Each handle of a pair of folding pliers swings 171° about this pin, which joins a sheet channel to the plier's tang; two per tool make 400,000 a year. From the channel's mid-plane, its 1.2 mm walls start at z = 6 and z = -6 mm, with holes of 6 mm on the plus side and 5 mm on the minus side, both countersunk 90° and 0.6 mm deep on the outside. Between them sit an 11.2 mm wide tang boss bored 6 mm and a curved washer bored 6.4 mm, which must stay free to turn; a full grip loads the pin with about 2,070 N, covers lie flat over both ends, and the joint gets wet.

The walls must be held tight, but not pulled in on the tang. A shouldered pin does both: its 5.85 mm journal passes the larger hole and the boss, and its shoulder lands on the inside of the far wall at z = -6 mm. Only the 5 mm tail goes through, and is spun into the countersink.

Head and tail are dressed flush, so the covers lie flat. A 0.2 mm chamfer at the shoulder guides the pin through the washer and boss.

Each wall takes about half the load. On the 5 mm tail that is 1,035 / 19.6 = 53 MPa in shear, and on the 0.6 mm of straight hole under the countersink 1,035 / (5 x 0.6) = 345 MPa in bearing. Cold-headed 304 wire stands this, resists rust and has a tail soft enough to set.

CAD program (CadQuery, mm):

```python
"""Front rivet."""

import cadquery as cq

SHEET = 1.2
INSIDE = 12
FRONT_RIVET = (6, 5)
PIN_PLAY, RIVET_LEAD = 0.15, 0.2
WALL_SINK = 0.6  # depth of the walls' 90 degree countersinks, in which both ends of a rivet lie flush
WALL_Z = INSIDE / 2 + SHEET


def rivet_journal(hole):
    """A handle rivet from its head to its shoulder, as (radius, z)."""
    r = (hole - PIN_PLAY) / 2
    return [(0, WALL_Z), (hole / 2 + WALL_SINK, WALL_Z), (r, WALL_Z - WALL_SINK - PIN_PLAY / 2), (r, RIVET_LEAD - INSIDE / 2), (r - RIVET_LEAD, -INSIDE / 2)]


def shoulder_rivet(hole, tail):
    """The shoulder keeps the walls apart, so that what lies between them still turns. Both ends are dressed flush after setting."""
    return (
        cq.Workplane("XZ")
        .polyline([*rivet_journal(hole), (tail / 2, -INSIDE / 2), (tail / 2, WALL_SINK - WALL_Z), (tail / 2 + WALL_SINK, -WALL_Z), (0, -WALL_Z)])
        .close()
        .revolve(360, (0, 0, 0), (0, 1, 0))
    )


result = shoulder_rivet(*FRONT_RIVET)
```
